Each end of a foosball box is closed on top by a narrow shelf above the goal, which also carries the score counter. Datum: the shelf's upper edge on the field side; x outward, z up.
- A 9 mm goal wall stands below, its field face at x = 0 and its top edge bevelled at 45 degrees. Its goal mouth is 90 mm wide.
- A sloping 6 mm board closes the outer side. Its edge meets the shelf along a line from x = 32, z = 0 to x = 30.4, z = -9.
- Side walls stand 346 mm apart. Against each, a corner block 25 mm thick is glued to the shelf's underside, from x = 9 to x = 30.4.
- The counter is held by two 2.9 mm tapping screws at x = 16, 83 mm either side of the middle. They reach 8.5 mm into the shelf.
- A child may lean on it with 200 N.
- Two a table, 40,000 a year.

The section is the same from end to end, so I saw it as a strip from 9 mm MDF, cut it to 346 mm and varnish it, leaving the glue faces bare. The field-side edge is mitred at 45 degrees to match the goal wall. No raw board edge shows, and the glue gets a face 12.7 mm wide instead of 9. The outer edge is cut to the sloping board's line.

The goal wall carries the shelf along its length except over the mouth. There 200 N on a 90 mm span gives 200 x 90 / 4 = 4.5 Nm. Counting only the 21.4 mm of full-depth width, the shelf alone would see 16 MPa; the boards glued to both edges share that.

Two 2.3 mm pilot holes for the counter's screws are drilled in a jig. They go right through, so drilling depth does not matter, and the screws stop 0.5 mm short of the underside.

CAD program (CadQuery, mm):

```python
"""Deck. Here x runs along the strip from its middle, and y is the brief's x, outward."""

from math import hypot
import cadquery as cq

WIDTH = 370
BOARD = 12
PANEL = 9
RIM_Z = 710
INNER_Y = WIDTH / 2 - BOARD
GOAL_X, DECK_X, END_X, SHOULDER_Z = 292, 324, 344, 677
SLOPE = (END_X - DECK_X) / (RIM_Z - SHOULDER_Z)
SHOULDER = 6  # its thickness
HEEL_X = END_X - SHOULDER * hypot(1, SLOPE)  # the shoulder's inner face, at its foot and under the deck
KNEE_X = HEEL_X - SLOPE * (RIM_Z - PANEL - SHOULDER_Z)
SCORER_X = 308
SCORER_SCREW_Y = 83
SMALL_PILOT = 2.3


def mirrored(*points):
    return [(s * p[0], *p[1:]) for s in (-1, 1) for p in points]


def strip_of(section, length):
    """A sawn strip along x."""
    return cq.Workplane("YZ").polyline(section).close().extrude(length / 2, both=True)


DECK_SECTION = [(0, 0), (PANEL, -PANEL), (KNEE_X - GOAL_X, -PANEL), (DECK_X - GOAL_X, 0)]

deck = (
    strip_of(DECK_SECTION, 2 * INNER_Y)
    .faces(">Z")
    .workplane(origin=(0, 0, 0))
    .pushPoints(mirrored((SCORER_SCREW_Y, SCORER_X - GOAL_X)))
    .hole(SMALL_PILOT)
)

result = deck
```
